This part hangs a robot's leg on its hip drive and closes the back of the knee drive. We need 60 a year. Datum: common axis, z = 0 at the knee drive's mounting face, body toward −z.

Knee barrel: 85 mm bore, 90 outside, end at −59; six radial countersunk M3 holes at −53.95, every 60° from 0°; two 3 mm keys in the bore at 150° and 210°, ending at −57.5. Its board needs room to −66, with cut-outs to radius 35.5 at the holes. One plug leaves at 30°, 16.4 × 7.8 from −55.1, with a 7 mm latch; the socket at −30° stays unused.

Hip output: 50 mm pilot with its end at −82, round it a bearing ring at −84 that must be clamped, six M4 threads at radius 19 from 30°, three 6 mm dowels at radius 15 from 0°. Fixed holes surround it, 56.6 mm from −83 to −81 and 57 mm on to −75. A 4 × 10 stop pin sits at −45°, z = −78, and runs in a notch of the 57 mm hole that reaches out to radius 32.2. Cable clip: M3, 0°, z = −64.

Load: 36 N m about the axis, 215 N across it at z = +13.

The whole leg hangs on this lid, so it is 7075, turned from bar so that spigot and pilot run true, then hollowed on the mill.

A 56 mm hub passes both fixed holes and ends on the bearing ring at −84, with a 50.04 mm recess over the pilot. Its bottom is 7 mm thick, enough for the M4 screws to grip and for the stop pin's press hole to fit between its faces. One 46 mm recess makes room for all six heads.

The floor round the hub is 2 mm. The foot load acts 80 mm away, 17 N m, which pulls about 7 N per mm round the hub. Across a 12.5 mm ring that bends the floor to roughly 65 MPa.

Torque passes through the two keys, 36/(2 × 0.0425) = 420 N each, so the six radial screws only pull the flange tight. They thread into lobes inside the 2 mm wall. Only the port at 30° is cut, and the unused socket stays shut in.

The part in FreeCAD (millimetres):

```python
"""Knee adapter. The knee drive's cover, with a hub that bolts to the hip drive's output. The cable from drive to drive ends here, so it shuts the second socket in."""

import math
import FreeCAD as App
import Part
from FreeCAD import Vector

CLEAR = {3: 3.4, 4: 4.5}
CBORE = {3: 6, 4: 8}
LEAD_IN = 0.4
PLAY = 0.04  # on the diameter of a pilot
SPIGOT_PLAY = 0.02
CUTTER_R = 3.2  # inside corners of milled pockets
BARREL_D = 90
CAP_D = 86
BARREL_END = -59
FLANGE_END = -60.5
DRIVE_END = -68
LOBE_ANGLES = range(0, 360, 60)
OUTPUT_D = 50
HUB_D = 56
OUTPUT_R = 19
OUTPUT_ANGLES = range(30, 360, 60)
OUTPUT_GRIP = 7
HEAD_ROOM_D = 2 * OUTPUT_R + CBORE[4]  # one recess for the heads of all six output screws
ROLLER_TOP = -3
MODULE = 0.5
SUN_TEETH = 12
PLANET_TEETH = 48
ORBIT_R, PLANET_ANGLES = MODULE * (SUN_TEETH + PLANET_TEETH) / 2, range(0, 360, 120)
PIN_HOLE = 6.1
STATOR_OD = 85
BARREL_KEY, BARREL_KEY_Z, BARREL_KEY_ANGLES = (3, 16), -41.5, (150, 210)  # round keys that clock stator, end shield and lid, and carry the lid's torque
SPIGOT_Z = -51
RADIAL_Z = -54
COVER_ID = 81
LOBE_R = 4.5
BOARD_T = 1.6
DRIVER_Z = -53.5
SOCKET_ANGLES = (30, -30)
PORT_W = 16.4
PORT_H = 7.8
LATCH_W = 7
STOP_HOLE = 3.98
STOP_DEPTH = 6.6
ADAPTER_STOP = 45
CLIP_Z = -64
LOBE_TAP = 8.2
HIP_FACE = 34
KNEE_FACE = 115
PILOT_DEPTH = 2
BRACKET_T = 6
BRACKET_BORE = 20
ADAPTER_END, ADAPTER_FLOOR = HIP_FACE - KNEE_FACE + ROLLER_TOP, DRIVE_END + 2  # this floor carries the leg


def polar(radius, angle):
    return radius * math.cos(math.radians(angle)), radius * math.sin(math.radians(angle))


def ring_of(radius, angles):
    return [polar(radius, angle) for angle in angles]


def facing(origin, way):
    """A place whose z axis points along way."""
    return App.Placement(Vector(*origin), App.Rotation(Vector(0, 0, 1), Vector(*way)))


def radial(radius, angle, z):
    return facing((*polar(radius, angle), z), (*polar(1, angle), 0))


def hole(place, radius, depth):
    """A drill that goes down from a place, with 1 mm of it standing proud."""
    drill = Part.makeCylinder(radius, depth + 1, Vector(0, 0, -depth))
    return drill.transformed(place.toMatrix())


def belt(wheels):
    """The face inside a belt laid anticlockwise round wheels (x, y, radius); a negative radius bears on it from outside."""
    spans = []
    for (x0, y0, r0), (x1, y1, r1) in zip(wheels, wheels[1:] + wheels[:1]):
        normal = math.degrees(math.atan2(y1 - y0, x1 - x0) - math.acos(round((r0 - r1) / math.hypot(x1 - x0, y1 - y0), 12)))
        spans.append((Vector(x0, y0, 0) + Vector(*polar(r0, normal), 0), Vector(x1, y1, 0) + Vector(*polar(r1, normal), 0), normal))
    edges = []
    for (start, end, normal), (onward, _, next_normal), (x, y, r) in zip(spans, spans[1:] + spans[:1], wheels[1:] + wheels[:1]):
        if (end - start).Length > 1e-6:
            edges.append(Part.LineSegment(start, end).toShape())
        if (onward - end).Length > 1e-6:
            turn = (next_normal - normal) % 360 if r > 0 else -((normal - next_normal) % 360)
            middle = Vector(x, y, 0) + Vector(*polar(r, normal + turn / 2), 0)
            edges.append(Part.Arc(end, middle, onward).toShape())
    return Part.Face(Part.Wire(edges))


def chamfered(profile):
    """Corners (diameter, z) of a turned section; a third number breaks that corner."""
    points = [Vector(corner[0] / 2, 0, corner[1]) for corner in profile]
    out = []
    for k, corner in enumerate(profile):
        beside = (points[k - 1], points[(k + 1) % len(points)])
        out += [points[k] + (other - points[k]).normalize() * corner[2] for other in beside] if corner[2:] else [points[k]]
    return out


def turned(profile):
    """The solid of a turned section about z."""
    points = chamfered(profile)
    section = Part.Face(Part.makePolygon(points + points[:1]))
    return section.revolve(Vector(0, 0, 0), Vector(0, 0, 1), 360)


BOARD_FACE = DRIVER_Z - BOARD_T
COVER_SPIGOT = [(STATOR_OD - SPIGOT_PLAY, SPIGOT_Z, LEAD_IN), (STATOR_OD - SPIGOT_PLAY, BARREL_END), (BARREL_D, BARREL_END, LEAD_IN)]
COVER_BACK = [(BARREL_D, FLANGE_END, LEAD_IN), (CAP_D, FLANGE_END), (CAP_D, DRIVE_END, 1)]
ADAPTER_HUB = [(HUB_D, DRIVE_END, 1), (HUB_D, ADAPTER_END, LEAD_IN)]
ADAPTER_PILOT = [(OUTPUT_D + PLAY, ADAPTER_END, LEAD_IN), (OUTPUT_D + PLAY, ADAPTER_END + PILOT_DEPTH), (BRACKET_BORE, ADAPTER_END + PILOT_DEPTH)]
ADAPTER_SEAT = ADAPTER_END + PILOT_DEPTH + OUTPUT_GRIP
PITCH_STOPS = {down: radial(HUB_D / 2, -down * ADAPTER_STOP, HIP_FACE + BRACKET_T / 2 - KNEE_FACE) for down in (1, -1)}  # 1 is this part's, -1 its mirror image's
BARREL_KEY_SPOTS = ring_of(STATOR_OD / 2, BARREL_KEY_ANGLES)
LID_KEY_Z = BARREL_KEY_Z - BARREL_KEY[1] - 0.5


def key_grooves(start, end):
    """The room of the barrel's two keys between two heights."""
    return [Part.makeCylinder(BARREL_KEY[0] / 2, abs(end - start), Vector(x, y, min(start, end))) for x, y in BARREL_KEY_SPOTS]


def ports(angles, width, floor):
    corner = Vector(STATOR_OD / 2 - 6, -width / 2, floor)
    return [Part.makeBox(12, width, SPIGOT_Z - floor, corner).rotated(Vector(0, 0, 0), Vector(0, 0, 1), angle) for angle in angles]


def lid_room():
    """The inside of a lid, with a lobe for each radial screw."""
    wheels = []
    for angle in LOBE_ANGLES:
        before, after = ((*polar(COVER_ID / 2 - CUTTER_R, angle + side * 11.5), CUTTER_R) for side in (-1, 1))
        wheels += [(0, 0, COVER_ID / 2), before, (*polar(COVER_ID / 2, angle), -LOBE_R), after]
    return belt(wheels)


def drive_lid(back, bottom, port_angles):
    """The spigoted and keyed cap over a driver board; back is the section of its outer side. Its ports close round the sockets."""
    lid = turned([(0, SPIGOT_Z), *COVER_SPIGOT, *COVER_BACK, *back])
    room = lid_room().translated(Vector(0, 0, bottom)).extrude(Vector(0, 0, SPIGOT_Z - bottom))
    cutters = [room, *ports(port_angles, LATCH_W, bottom), *ports(port_angles, PORT_W, BOARD_FACE - PORT_H)]
    cutters += key_grooves(BARREL_KEY_Z, LID_KEY_Z)
    cutters += [hole(radial(STATOR_OD / 2, angle, RADIAL_Z), 3 / 2, LOBE_TAP) for angle in LOBE_ANGLES]
    for cutter in cutters:
        lid = lid.cut(cutter)
    return lid.removeSplitter()


adapter = drive_lid([*ADAPTER_HUB, *ADAPTER_PILOT, (BRACKET_BORE, ADAPTER_FLOOR + 1), (0, ADAPTER_FLOOR + 1)], ADAPTER_FLOOR, SOCKET_ANGLES[:1])
through = ADAPTER_FLOOR - ADAPTER_END + 1
holes = [hole(facing((0, 0, ADAPTER_FLOOR), (0, 0, 1)), HEAD_ROOM_D / 2, ADAPTER_FLOOR - ADAPTER_SEAT)]
holes += [hole(facing((x, y, ADAPTER_FLOOR), (0, 0, 1)), CLEAR[4] / 2, through) for x, y in ring_of(OUTPUT_R, OUTPUT_ANGLES)]
holes += [hole(facing((x, y, ADAPTER_FLOOR), (0, 0, 1)), PIN_HOLE / 2, through) for x, y in ring_of(ORBIT_R, PLANET_ANGLES)]
holes.append(hole(radial(CAP_D / 2, 0, CLIP_Z), 3 / 2, LOBE_TAP))
holes.append(hole(PITCH_STOPS[1], STOP_HOLE / 2, STOP_DEPTH))
for drill in holes:
    adapter = adapter.cut(drill)

result = adapter.removeSplitter()
Part.show(result)
```
